- Backs the soft skin on the little-finger side of a prosthetic palm, so the hand feels full when it is shaken or leaned on.
- Datum: centre of the shell's rim at the wrist. X to the palm, Y to the little finger, Z to the fingertips.
- Frame: flat back at Y 6.4. Screw heads on it reach up to Z 18.3 at the foot.
- Spring lock on the frame: a plate and screw head, 4 mm high, within X -12 to 9, Z 28 to 51 at all its settings.
- Wire clamp: X ±6.5, Z 59 to 75, 6.4 mm high with its screws.
- Finger wire: 2.5 mm. On one side of the clamp it turns back in a loop that reaches X 12.8. On the other, two legs run to X -13 and there outward, one to Y 18 at Z 90, the other to Y 35 at Z 84; both go on up into the fingers.
- Little finger's foam: 12.5 mm round, on the wire at X -13, Y 35, from Z 89.5 up.
- Fingers' screw head: it swings past the frame's top edge, up to Y 6.15, within X -10 to 2, Z 83 to 95.
- Other heads on the frame, under 2 mm high and up to 6 mm across: at X -14, Z 79; at X 19, Z 67; at X 29, Z 55; and at X 29, Z 70.
- Outside: the shell's lining.
- Must lift off without tools, as the fitter needs to reach the spring lock.
- As light as possible; 500 a year.

Nothing here carries a defined load, so weight and easy removal lead. The block is moulded foam. It stands 0.3 mm proud of the lining, so the shell holds it against the frame without glue, and it lifts off once the shell is off.

The mould parts at the flat face that lies on the frame, and everything on that side is formed by the lower plate:

- Two deep hollows save weight, one 20 mm and the other 29 mm deep. They narrow inward to release, but not on every side: the lower one's wall at Z 54 is straight for its full 20 mm, and its wall at Z 25 for the first 10 mm. There the soft foam has to give. A 5 to 6 mm rib between them keeps the skin from sagging. The lower hollow also takes the spring lock.
- A pocket 10 mm deep clears the wire clamp and its screw heads, except at the clamp's lower edge, Z 59, where the foam touches it without a gap. It runs on to the top of the block to clear the fingers' moving screw head by 10.3 mm. A back left at full height there would be only 0.3 mm clear of the head with no frame behind it, and would rub on it when the palm is leaned on. The price is that up there, as beside the clamp, the palm's skin has no foam behind it for the first 10 mm from the frame.
- A slot 3.4 mm wide lets the block drop over the finger wire.

The foot starts at Z 19.5, just above the frame's screws. The top falls from Z 97 at the frame to 83 at the side of the hand, and so passes 0.4 mm below the little finger's foam; with its side edge at Z 85 it would run up to 0.7 mm into it. The front face has 5° of draft.

CAD program (FreeCAD, mm):

```python
"""Palm filler. It lies on the chassis, the frame's plate, and follows the shell's lining. Its pockets go over spring lock and clamp, its slot over the wire."""

import math
import FreeCAD as App
import Part
from FreeCAD import Vector


def polar(radius, angle, centre=(0, 0)):
    return centre[0] + radius * math.cos(math.radians(angle)), centre[1] + radius * math.sin(math.radians(angle))


SLIP = 0.1  # how far the drafted front face starts behind PALM_FRONT
RIM_R = 29.2
WRIST_R = 28.8
SKIN_Z, WALL = 6.3, 1.9  # the height at which the skin starts, and its thickness
LITTLE = [(-8, 34, 80, 21, 30), (-10.5, 35, 90, 18, 23.5), (-12, 35, 99, 16, 19), (-12.5, 35, 109, 15, 17.5), (-11, 35, 119, 15, 17), (-7.5, 35, 127, 15, 16),
          (-3.5, 35, 134, 14, 15), (1, 35, 140, 14, 14), (5, 35, 144.5, 12, 12), (8, 35, 146.5, 8, 8), (10, 35, 147.5)]
RING = [(-9, 17, 85, 20, 37.5), (-12.5, 17.5, 96, 19, 28), (-13.5, 18, 107, 17.5, 22), (-13.5, 18, 118, 16.5, 19.5), (-12, 18, 128, 16.5, 19), (-9, 18, 136.5, 16.5, 17.5),
        (-4.5, 18, 144.5, 16, 16), (1, 18, 152.5, 15, 14.5), (5.5, 18, 158.5, 14, 13.5), (8.5, 18, 163.5, 12, 11), (10, 18, 167, 8, 7), (10.5, 18, 168.5)]
FINGER_TIP = [(19, 158, 17, 16.5), (27, 161, 15, 14), (32, 164, 10, 9), (34, 165)]  # index and middle finger end alike
MIDDLE = [(-8.5, -2.5, 88, 21, 43.5), (-12.5, -2, 100, 20, 29), (-13, -2, 111, 19, 23), (-10.5, -1.5, 123, 18.5, 20.5), (-7, -1.5, 135, 18.5, 21.5), (-3, -1, 141.5, 18.5, 20.5),
          (2, -1, 148, 18, 17.5), (9.5, -0.5, 154, 17.5, 17), *((x, 0, *rest) for x, *rest in FINGER_TIP)]
INDEX = [(-7, -23, 88, 22.5, 32.5), (-9, -23, 100, 21.5, 27), (-8, -22.5, 111, 20, 23), (-6.5, -22, 123, 19, 21), (-3, -22, 135, 19, 21.5), (1.5, -21.5, 141.5, 19, 20.5),
         (7, -21, 148, 18, 18.5), (12.5, -20.5, 153.5, 17.5, 18), *((x, -20, *rest) for x, *rest in FINGER_TIP)]
THUMB = [(38, -11, 78, 40.5, 39), (49, -11.5, 88, 33, 23.5), (59, -10.5, 99.5, 23.5, 18.5), (64, -10, 110, 22, 20.5), (67.5, -10, 117.5, 21, 21),
         (72.5, -10, 124.5, 17, 16), (75.5, -10, 128.5, 11, 9), (75.5, -10, 131)]
KNUCKLES = {0: 0.5, 5: 1.2, 8: 0.5}  # row: how far the knuckle's corners stand out on index and middle finger
WEB = [(12.5, -23, 89.5), (20, -8, 94.5), (20, 6.5, 87.5)]  # the saddle between thumb and palm
BACK_FILL = [(60, 60, 55), (35, 35, 25), (0, -5, -10)]  # per cent by which the three valleys between the fingers are filled, row by row
PALM_FILL = (85, 85, 40)  # the same on the palm
PALM = [(14, -29, 29, -29, 29, 0), (22, -28.5, 30, -29, 29, 0), (31, -28, 31.5, -29.5, 30.5, 0), (40, -28, 34, -30, 34.5, 10),
        (50, -28, 39, -30.5, 39.5, 25), (61, -28, 43.5, -32.5, 44, 45), (72, -28.5, 48, -34, 45.5, 70)]
CROTCH = (4, 7, 4)  # how far the lining lies under each fork between two fingers, from the back to the palm
COLUMNS = 24  # points round the wrist
CORE_D = 2.5
CORE_X = -13
PASSIVE = [(18, 90, 116), (35, 84, 103.5)]  # ring and little finger: y, and the z at which the wire gets there and at which it starts to bow
CLAMP = (0, 67)
CLAMP_SIZE = (13, 16, 4.5)
FOAM_SQUEEZE = 0.3  # so far the foam in the palm and in the working digits presses into the lining
PALM_FOOT, PALM_TOP, PALM_FRONT, PALM_SIDE, PALM_DRAFT = 19.5, (97, 83), 25, 46, 5  # the top falls from the chassis to the side of the hand, below the little finger's foam
PALM_SLOT, PALM_POCKET = 3.4, 10  # the pocket runs from the clamp to the top, clear of the fingers' moving screw head
PALM_HOLLOWS = [{0: [(-13, 31, 6), (13, 31, 6), (13, 48, 6), (-13, 48, 6)], 10: [(-9, 31, 6), (10, 31, 6), (12, 48, 6), (-12, 48, 6)], 20: [(-2, 44, 4), (2, 44, 4), (8, 50, 4), (-10, 50, 4)]},
                {0: [(-10, 64, 4), (11, 64, 4), (0, 82, 4), (-10, 82, 4)], 12: [(-10, 64, 4), (11, 64, 4), (0, 81, 4), (-10, 81, 4)], 29: [(-8, 65, 4), (0, 65, 4), (-4, 78, 4), (-9, 78, 4)]}]
FINGER_PIVOT = (-14, 79)
CHASSIS_Y = 3
CHASSIS_T = 3.42
CHASSIS_BACK = CHASSIS_Y + CHASSIS_T  # the y of its outer face
RIVET_D = 6


def mix(*terms):
    """The weighted mean of (weight, point) pairs."""
    total = sum(weight for weight, _ in terms)
    return tuple(sum(weight * point[i] for weight, point in terms) / total for i in range(3))


def digit(rows, knuckles=None):
    """Eight points round each row, square to the digit: from its back, past the thumb side, to the palm side."""
    loops = []
    for k, (x, y, z, width, depth) in enumerate(rows[:-1]):
        before, after = rows[max(k - 1, 0)], rows[k + 1]
        lean = math.atan2(after[0] - before[0], after[2] - before[2])
        proud = (knuckles or {}).get(k, 0)
        section = [(depth / 2 * math.cos(n * math.pi / 4) + proud * (n in (1, 7)), width / 2 * math.sin(n * math.pi / 4)) for n in range(8)]
        loops.append([(x - back * math.cos(lean), y - side, z + back * math.sin(lean)) for back, side in section])
    return loops


def palm_loops(top):
    """The loops from the round wrist up to the loop round knuckles and thumb."""
    wrist = [(*polar(WRIST_R, 360 * k / COLUMNS - 30), SKIN_Z) for k in range(COLUMNS)]
    loops, faded, level = [top], top, sum(p[2] for p in top) / COLUMNS
    for z, x0, x1, y0, y1, share in PALM[::-1]:
        faded = [mix((1, faded[k - 1]), (14, faded[k]), (1, faded[(k + 1) % COLUMNS])) for k in range(COLUMNS)]
        xs, ys, _ = zip(*(mix((100 - share, w), (share, p)) for w, p in zip(wrist, faded)))
        wave = ((z - SKIN_Z) / (level - SKIN_Z)) ** 1.5
        loops.append([(x0 + (x1 - x0) * (x - min(xs)) / (max(xs) - min(xs)), y0 + (y1 - y0) * (y - min(ys)) / (max(ys) - min(ys)), z + (p[2] - level) * wave)
                      for x, y, p in zip(xs, ys, faded)])
    return [wrist, *loops[::-1]]


def cage():
    """Points and quads of the whole hand, and the forks: neighbouring fingers share three points where they part. The wrist's points come first."""
    fingers, thumb, knuckles = [digit(LITTLE), digit(RING), digit(MIDDLE, KNUCKLES), digit(INDEX, KNUCKLES)], digit(THUMB), []
    for k, (fills, cushion) in enumerate(zip(BACK_FILL, PALM_FILL)):
        little, ring, middle, index = row = [finger[k] for finger in fingers]
        for a, b, fill in zip(row, row[1:], fills):
            a[1] = b[7] = mix((100 - fill, a[1]), (100 - fill, b[7]), (fill, a[0]), (fill, b[0]))
            a[2] = b[6] = mix((1, a[2]), (1, b[6]))
            a[3] = b[5] = mix((100 - cushion, a[3]), (100 - cushion, b[5]), (cushion, a[4]), (cushion, b[4]))
        knuckles.append([*index[4:6], *middle[4:6], *ring[4:6], *little[4:], *little[:2], *ring[:2], *middle[:2], *index[:4]])
    knuckles[0][:3] = thumb[0][1], thumb[0][0], thumb[0][7] = WEB
    tubes = [palm_loops(thumb[0][4:7] + knuckles[0][2:] + thumb[0][1:4]), knuckles, thumb, *(finger[len(knuckles) - 1:] for finger in fingers)]
    quads = [(a[k - 1], a[k], b[k], b[k - 1]) for tube in tubes for a, b in zip(tube, tube[1:]) for k in range(len(a))]
    for loops, rows in zip([*fingers, thumb], (LITTLE, RING, MIDDLE, INDEX, THUMB)):
        quads += [(loops[-1][k - 2], loops[-1][k - 1], loops[-1][k], rows[-1]) for k in range(0, 8, 2)]
    number = {p: n for n, p in enumerate(dict.fromkeys(tubes[0][0] + [p for quad in quads for p in quad]))}
    forks = {number[p]: depth for finger in fingers[:-1] for p, depth in zip(finger[len(knuckles) - 1][1:4], CROTCH)}
    return list(number), [[number[p] for p in quad] for quad in quads], forks


def poles(points, quads):
    """Catmull-Clark poles: the inner one at each corner of each quad, and the point of the surface at each point of the cage."""
    count = {}
    for quad in quads:
        for v in quad:
            count[v] = count.get(v, 0) + 1
    inner = {(q[k], q[k - 3]): mix((4 if q[k] < COLUMNS else count[q[k]], points[q[k]]), (2, points[q[k - 3]]), (2, points[q[k - 1]]), (1, points[q[k - 2]]))
             for q in quads for k in range(4)}
    fans = {}
    for (v, _), pole in inner.items():
        fans.setdefault(v, []).append((1, pole))
    rim = [mix((1, points[(v - 1) % COLUMNS]), (4, points[v]), (1, points[(v + 1) % COLUMNS])) for v in range(COLUMNS)]
    return inner, rim + [mix(*fans[v]) for v in range(COLUMNS, len(points))]


def bezier_face(rows):
    """The bicubic face on four rows of four poles."""
    surface = Part.BezierSurface()
    surface.increase(3, 3)
    for i, row in enumerate(rows, 1):
        for j, pole in enumerate(row, 1):
            surface.setPole(i, j, Vector(*pole))
    return surface.toShape()


def patches(targets, quads, passes):
    """A smooth surface on the quads; each pass draws it closer to the targets."""
    points = targets
    for _ in range(passes):
        points = [mix((1, p), (1, target), (-1, reached)) for p, target, reached in zip(points, targets, poles(points, quads)[1])]
    inner, corner = poles(points, quads)
    behind = {(q[k], q[k - 1]): inner[q[k], q[k - 3]] for q in quads for k in range(4)}

    def edge(v, w):
        return mix((2, points[v]), (1, points[w])) if max(v, w) < COLUMNS else mix((1, inner[v, w]), (1, behind[v, w]))

    return [bezier_face([[corner[a], edge(a, d), edge(d, a), corner[d]], [edge(a, b), inner[a, b], inner[d, a], edge(d, c)],
                         [edge(b, a), inner[b, c], inner[c, d], edge(c, d)], [corner[b], edge(b, c), edge(c, b), corner[c]]]) for a, b, c, d in quads]


def skin(depth=0):
    """The faces of the outer skin, or of the surface so deep inside it, and their rim at the wrist."""
    targets, quads, forks = cage()
    if depth:
        spots, normals = {}, {}
        for face, quad in zip(skin()[0], quads):
            for v, corner in zip(quad, ((0, 0), (1, 0), (1, 1), (0, 1))):
                spots[v] = face.valueAt(*corner)
                normal = face.normalAt(*corner).normalize() if v >= COLUMNS else Vector(targets[v][0], targets[v][1], 0)
                normals[v] = normals.get(v, Vector(0, 0, 0)) + normal
        walls = {v: Vector(normal).normalize() * depth for v, normal in normals.items()}
        walls.update({v: Vector(normals[v].x, 0, normals[v].z).normalize() * under for v, under in forks.items()})
        targets = [tuple(spots[v] - walls[v]) for v in range(len(targets))]
    faces = patches(targets, quads, 12 if depth else 2)
    return faces, Part.Wire([min(face.Edges, key=lambda e: e.CenterOfMass.z) for face in faces[:COLUMNS]])


def within(depth=0):
    """All that lies inside that surface."""
    faces, rim = skin(depth)
    shell = Part.makeCompound([*faces, Part.Face(rim)])
    shell.sewShape()
    return Part.Solid(shell.Shells[0])


def belt(circles, y):
    """The belt drawn at y round circles (x, z, radius) of one size, anticlockwise."""
    centres = [Vector(x, y, z) for x, z, _ in circles]
    runs = []
    for a, b, (_, _, r) in zip(centres, centres[1:] + centres[:1], circles):
        right = (b - a).cross(Vector(0, -1, 0)).normalize()
        runs.append((a + right * r, b + right * r, right))
    edges = []
    for (_, end, before), (start, stop, right), centre, (_, _, r) in zip(runs[-1:] + runs, runs, centres, circles):
        middle = centre + (before + right).normalize() * r
        edges.append(Part.Arc(end, middle, start).toShape())
        edges.append(Part.LineSegment(start, stop).toShape())
    return Part.Wire(edges)


def prism(points, way):
    """The polygon through the points, extruded."""
    return Part.Face(Part.makePolygon(points + points[:1])).extrude(way)


def palm_blank():
    room = within(WALL - FOAM_SQUEEZE)
    draft = math.tan(math.radians(PALM_DRAFT))
    outline = [(CHASSIS_BACK, PALM_FOOT), (PALM_SIDE, PALM_FOOT), (PALM_SIDE, PALM_TOP[1]), (CHASSIS_BACK, PALM_TOP[0])]
    front = [Vector(PALM_FRONT - SLIP - (y - CHASSIS_BACK) * draft, y, z) for y, z in outline]
    return room.common(prism(front, Vector(-PALM_FRONT - RIM_R, 0, 0)))


piece, (side_y, side_z, _), low = palm_blank(), PASSIVE[-1], CLAMP[1] - CLAMP_SIZE[1] / 2
for hollow in PALM_HOLLOWS:
    piece = piece.cut(Part.makeLoft([belt(circles, CHASSIS_BACK + depth) for depth, circles in hollow.items()], True, True))

slot_x = CORE_X - PALM_SLOT / 2
pocket = Part.makeBox(2 * PALM_FRONT, PALM_POCKET, PALM_TOP[0], Vector(slot_x, CHASSIS_BACK, low))
pivot = Part.makeCylinder(RIVET_D - 1, PALM_POCKET, Vector(FINGER_PIVOT[0], CHASSIS_BACK, FINGER_PIVOT[1]), Vector(0, 1, 0))
piece = piece.cut(pocket.fuse(pivot).removeSplitter())

outline = [(CHASSIS_BACK, low), (CHASSIS_BACK + CORE_D, low), (side_y + CORE_D, side_z - CORE_D), (side_y + CORE_D, PALM_TOP[0]), (CHASSIS_BACK, PALM_TOP[0])]
piece = piece.cut(prism([Vector(slot_x, y, z) for y, z in outline], Vector(PALM_SLOT, 0, 0)))

result = piece.removeSplitter()
Part.show(result)
```
